A slim shaft is wanted to carry drive through a hollow one, 807 mm long, in a robot's forearm. At each end of the hollow shaft sits a needle bearing for a 10 mm shaft, 12 mm long, whose needles run on your piece. Midway there is a plain bush of 10.04 mm bore. Behind the hollow shaft comes a pulley with an 8 mm bore, 14.4 mm long; in front of it a gear with an 8 mm bore, 13.9 mm long. Both are pressed on. Leave 1.6 mm between hollow shaft and pulley, and 1.1 mm between it and the gear, for thrust washers, a shim and 0.1 mm of float each way. It turns at up to 2,500 rpm and carries up to 7.6 N m. Annual quantity: 1,500.

Needles need a hard, smooth track, and shafting of 10 mm comes with one. I keep its ground skin along the whole middle and machine only the two ends.

These are hard-turned and ground to 8.02 mm, 0.02 mm over the hubs' bores. The steps are shoulders, 809.7 mm apart: the hollow shaft's 807 plus the two gaps. Each hub is pressed home against one, so the float doesn't depend on how far the fitter presses. The shaft is 838 mm long, and its ends are flush with the hubs.

The 8 mm ends are the weakest place: 16 × 7,600/(π × 8³) = 76 MPa in shear. Turning takes off most of the hard skin there, but the softer core bears that easily too.

Speed is the harder test. Over 795 mm between needle bearings, a 10 mm shaft would whirl near 1,900 rpm. The bush halves the span, which raises that about fourfold if its support is stiff.

The model, in CadQuery:

```python
"""Inner shaft, along z, which points forward, to the gear. The hollow shaft round it runs from z = -154 to z = 653."""

import cadquery as cq

LEAD_IN = 0.5
PRESS = 0.02  # interference of a press fit, on the diameter
SHIM = 0.5  # nominal; it is chosen on assembly, to set the end float
END_FLOAT = 0.1  # at each end of the hollow shaft
OUTER_X, OUTER_END, INNER_X, INNER_END = -154, 653, -170, 668
INNER_SHAFT = [(8 + PRESS, OUTER_X - 1 - END_FLOAT - SHIM), (10, OUTER_END + 1 + END_FLOAT), (8 + PRESS, INNER_END)]
SHAFT_EDGE = 0.2

(end_d, low_shoulder), (middle_d, high_shoulder), _ = INNER_SHAFT

# Its ends have a lead-in; its low shoulders only a broken edge.
ends = (
    cq.Workplane("XY", origin=(0, 0, INNER_X))
    .circle(end_d / 2)
    .extrude(INNER_END - INNER_X)
    .edges("%CIRCLE")
    .chamfer(LEAD_IN)
)
middle = (
    cq.Workplane("XY", origin=(0, 0, low_shoulder))
    .circle(middle_d / 2)
    .extrude(high_shoulder - low_shoulder)
    .edges("%CIRCLE")
    .chamfer(SHAFT_EDGE)
)

result = middle.union(ends)
```
